- It joins the plus terminals of six capacitors and leads their current to one output post.
- Datum: the terminals' top plane, mid-way between the two rows, at the first pair; z up.
- Plus terminals: M5 threads at x 0, 78 and 156, y ±55.35.
- Output post: M8 thread on an axis along y, at x 212, z −70.5; its end face is at y 75.6.
- The minus bar lies in the same plane between the rows, y ±33, and starts at x −10. Keep 3 mm clear of it.
- The case wall is at y 84.
- Current: 5,000 A for 2 ms, every 2.4 s.
- The bar also lines up the capacitors, which stand loose until it is screwed down.
- 200 a year.

The minus bar fills the middle, so this bar goes round it as a U: one 24 mm strip over each row, joined at the end before the first pair. It stays 10 mm from the minus bar along the sides and 4 mm at its end.

It is copper, 3.04 mm thick, so the strip's section is 73 mm². The pulses amount to 144 A rms, or 2 A/mm². From the farthest capacitor to the post the drop at 5,000 A is about 0.45 V, adding each capacitor's share along the way.

One strip runs on and is bent down 90° into a tab, which lies flat on the post's end. The bar is thus one piece, with no joint between terminals and post. Laser cutting places the six 5.5 mm holes closely enough to turn the capacitors into line. The tab's hole is 9 mm, which gives the M8 screw some play.

The part in CadQuery (millimetres):

```python
"""Plus bar. Here x starts 57 mm before the first pair of terminals; y and z are the brief's."""

import cadquery as cq

SIDES = (-1, 1)
CLEAR = {2.5: 2.9, 3: 3.4, 4: 4.5, 5: 5.5, 6: 6.6, 8: 9, 12: 13}
SHEET = 1.52  # the case's steel sheet; the bar's bend has the bar's own thickness as its inside radius
CASE_W = 174
WALL_Y = CASE_W / 2 - SHEET  # outside of the chassis, inside of the cover
INNER_Y = WALL_Y - SHEET
CAN_L = 145
CAN_POST = 5.5
CAN_POSTS = 31.7
CAN_XS, CAN_Y = (57, 135, 213), 39.5
DECK_Z = 22
BUS_T, BUS_Z, BUS_W, BUS_END = 3.04, DECK_Z + CAN_L + CAN_POST, 24, 10
PLUS_Y = CAN_Y + CAN_POSTS / 2
SINK_X = 303
MODULE_XS = (SINK_X - 18, SINK_X + 18)
POST_XS = (269, MODULE_XS[1])
POST_Z = 102
TERMINAL_T = 8
POST_SPIGOT = TERMINAL_T + 0.4  # the post reaches through its 8 mm insulating plate and a little beyond, so that the bar always bears on copper
TAB_Y = INNER_Y - POST_SPIGOT

x0, x1, last = CAN_XS[0] - 2 * BUS_END - BUS_W + 6, POST_XS[0] + BUS_W / 2, CAN_XS[-1] + BUS_END
inner, outer = PLUS_Y - BUS_W / 2, PLUS_Y + BUS_W / 2
tab_end = POST_Z - BUS_W / 2 - BUS_Z

# flat bar, every corner rounded but the one beside the tab
bar = (
    cq.Workplane("XY")
    .polyline([(x0, -outer), (last, -outer), (last, -inner), (x0 + BUS_W, -inner), (x0 + BUS_W, inner), (x1, inner), (x1, outer), (x0, outer)])
    .close()
    .extrude(BUS_T)
    .edges("|Z and (not (>X and >Y))")
    .fillet(4)
)

# tab, bent down to the post
tab = (
    cq.Workplane("YZ", origin=(x1, 0, 0))
    .moveTo(outer, BUS_T)
    .lineTo(TAB_Y - 2 * BUS_T, BUS_T)
    .tangentArcPoint((2 * BUS_T, -2 * BUS_T))
    .lineTo(TAB_Y, tab_end)
    .lineTo(TAB_Y - BUS_T, tab_end)
    .lineTo(TAB_Y - BUS_T, -BUS_T)
    .tangentArcPoint((-BUS_T, BUS_T))
    .lineTo(outer, 0)
    .close()
    .extrude(-BUS_W)
)

can_holes = (
    cq.Workplane("XY")
    .pushPoints([(x, j * PLUS_Y) for x in CAN_XS for j in SIDES])
    .circle(CLEAR[5] / 2)
    .extrude(BUS_T, both=True)
)
post_hole = (
    cq.Workplane("XZ", origin=(0, TAB_Y - BUS_T / 2, 0))
    .center(POST_XS[0], POST_Z - BUS_Z)
    .circle(CLEAR[8] / 2)
    .extrude(BUS_T, both=True)
)

result = bar.union(tab).cut(can_holes).cut(post_hole)
```
